- Corner post of a frame that carries 1000 kg loads on top of a lifting vehicle.
- Bottom: welded to the middle of a 150 mm square foot plate. Eight ribs, 6.35 thick, brace it there, two on each side, 40 mm apart between centres.
- Top: 430 mm higher, under the mitred corner of two beams 60 mm wide. An 80 mm gusset runs from each beam down the post. Nothing may stand out past the beams' outer faces.
- Load per post: 2.5 kN down. If a load snags while the vehicle drives off, 2.2 kN sideways at the top as well.
- The post gets knocked by pallets.
- Four posts per vehicle, 120 a year; other customers may want other heights.

A snagged load governs, not the weight. Taken as a cantilever, the post sees 2.2 kN × 430 mm = 0.95 kN·m. In a 60 × 60 × 4 tube that is 65 MPa, and the weight adds 3.

A square tube is equally stiff both ways, which suits a vehicle that can pull in any direction. At 60 mm it is exactly as wide as the beams above, so its outer faces are flush with theirs. Its corners are drawn with a 6 mm radius, but tube to EN 10219 comes with about 8, which leaves flat sides 44 mm wide. Each pair of ribs covers 46 mm, so their outer edges run 1 mm onto the curve. The gap there is 0.1 mm, or 0.4 at the largest radius the standard allows, and the weld fills it. On a 50 mm tube the ribs would end 6 mm into the curve, over a gap of 3 mm, and leave poor welds.

S235 tube is sawn square at 430 mm, without holes. A frame of another height needs only another saw setting.

The part in build123d (millimetres):

```python
"""Carrier post, upright along z; z = 0 is halfway up, not at the foot plate."""

from build123d import *

T10 = 9.53
DECK_Z = 850
CARRIER_Z = 1360
CARRIER_TUBE = (60, 70, 4)
POST_TUBE = (60, 60, 4)


def tube_section(size):
    """Hollow section: width, height, wall. Its outer corners are drawn at 1.5 walls; tube to EN 10219 has about 2."""
    with BuildSketch() as section:
        RectangleRounded(size[0], size[1], 1.5 * size[2])
        RectangleRounded(size[0] - 2 * size[2], size[1] - 2 * size[2], 0.5 * size[2], mode=Mode.SUBTRACT)
    return section.sketch


POST_Z = (DECK_Z + T10, CARRIER_Z - CARRIER_TUBE[1])
size = POST_TUBE
length = POST_Z[1] - POST_Z[0]

with BuildPart() as part:
    extrude(tube_section(size), amount=length / 2, both=True)

result = part.part
```
